- Body of a fanless induction motor: holds the stator, joins two end shields and sheds heat.
- Datum: rear end, z = 0; front end at z = 162.
- Stator: steel stack 94.1 mm across, z = 49 to 124, inserted from the front. It must stay tight from cold to 100 K hotter, at 2.7 N m.
- Shields: 100 mm rims; spigots 6 mm long, 94.42 mm at the front and 92.92 mm at the rear.
- Stack tab and shield pins, 3 mm wide, reach radius 48 mm on the +x side and must line up.
- Terminal box on the −x side: M4 screws at z = 17.5 and 60.5, the upper one's tip in a notch in the stack, 5 mm wide and 2.2 mm deep; grommet for a 10 mm hole at z = 31; M4 earth screw with ring lug at z = 45.
- Dusty indoor air. 4,000 a year.

Keeping hold of a hot stator settles the material. An aluminium shell would outgrow the stack by about 0.11 mm over 100 K, and a 0.1 mm shrink fit would let go. Steel grows with it, so I use S355 tube, 100 mm outside, and bore it 94 mm for a 0.1 mm grip.

The bore steps down toward the rear. A 94.5 mm mouth lets the stack drop in freely, the 94 mm length grips it, and a shoulder to 93 mm stops it at z = 49. All three are bored in one holding, so the shields run true to the stator.

One broached keyway, 3.2 mm wide, runs the full length and clocks stack and shields together. It leaves 1.8 mm of wall. Opposite it are the box's tapped holes and the lead hole. A spot 10 mm across and 0.3 mm deep gives the earth lug a flat seat. The outside is powder-coated, with this spot and all three M4 threads masked: the lug must sit on bare steel, and the metal box is earthed through its screws, or a fault could leave shell or box live.

CAD program (build123d, mm):

```python
"""Motor shell."""

from math import dist
from build123d import *

MOTOR_D = 100
SHELL_Z = 6
SHELL_TOP = 168
LEAD_IN = 0.5
SHEET, SHEETS, STACK_Z = 0.5, 150, 55
STACK_L = SHEET * SHEETS
STATOR_D = 94
SHELL_L = SHELL_TOP - SHELL_Z
SHELL_BORE = 93
SHELL_MOUTH_D = 94.5
KEYWAY_W, KEYWAY_R = 3.2, 48.2  # along the shell, opposite the box: it clocks the stack by a tab and each shield by a pin
BOX_Z = 45
BOX_SCREW = 4
BOX_SCREW_PITCH = 43
LEAD_HOLE_Y = -8
LEAD_HOLE_D = 10
EARTH_Y = 6
EARTH_SCREW = 4
EARTH_SPOT_D = 10
EARTH_SPOT = 0.3


def chamfered(points):
    """A contour in which each point that has a third number is broken by that much."""
    out = []
    for k, (a, b, *size) in enumerate(points):
        for other in (points[k - 1], points[(k + 1) % len(points)]) if size else [None]:
            share = size[0] / dist((a, b), other[:2]) if other else 0
            out.append((a + (other[0] - a) * share, b + (other[1] - b) * share) if other else (a, b))
    return out


def outline(points, plane=Plane.XY):
    """A closed sketch in which each point that has a third number is rounded with that radius."""
    with BuildSketch(plane) as sketch:
        corners = [p[:2] for p in points]
        anticlockwise = sum(a[0] * b[1] - b[0] * a[1] for a, b in zip(corners, corners[1:] + corners[:1])) > 0
        Polygon(*(corners if anticlockwise else corners[::-1]), align=None)
        for a, b, *radius in points:
            if radius:
                fillet(sketch.vertices().sort_by_distance((a, b, 0))[0], radius[0])
    return sketch.sketch


def section(points):
    """The half section (radius, z) of a turned shape, with its chamfers."""
    return outline(chamfered(points), Plane.XZ)


STACK_FOOT = STACK_Z - SHELL_Z
STACK_TOP = STACK_FOOT + STACK_L
SHELL_INSIDE = [(SHELL_MOUTH_D / 2 + LEAD_IN, SHELL_L), (SHELL_MOUTH_D / 2, SHELL_L - LEAD_IN), (SHELL_MOUTH_D / 2, STACK_TOP + 3), (STATOR_D / 2, STACK_TOP + 1),
                (STATOR_D / 2, STACK_FOOT), (SHELL_BORE / 2, STACK_FOOT), (SHELL_BORE / 2, LEAD_IN), (SHELL_BORE / 2 + LEAD_IN, 0)]
BOX_SCREWS = [-BOX_SCREW_PITCH / 2, BOX_SCREW_PITCH / 2]


def on_box(z):
    """The frame of the terminal box at height z: its z points away from the shell, its y up."""
    return Plane(origin=(-MOTOR_D / 2, 0, z), x_dir=(0, -1, 0), z_dir=(-1, 0, 0))


with BuildPart() as shell:
    revolve(section([*SHELL_INSIDE, (MOTOR_D / 2, 0), (MOTOR_D / 2, SHELL_L)]), Axis.Z)
    Box(KEYWAY_R, KEYWAY_W, SHELL_L, align=(Align.MIN, Align.CENTER, Align.MIN), mode=Mode.SUBTRACT)
    # holes under the terminal box
    with Locations(on_box(BOX_Z - SHELL_Z)):
        with Locations(*[(0, y) for y in BOX_SCREWS]):
            Hole(BOX_SCREW / 2, 10)
        with Locations((0, LEAD_HOLE_Y)):
            Hole(LEAD_HOLE_D / 2, 10)
        with Locations((0, EARTH_Y)):
            CounterBoreHole(EARTH_SCREW / 2, EARTH_SPOT_D / 2, EARTH_SPOT, 10)

result = shell.part
```
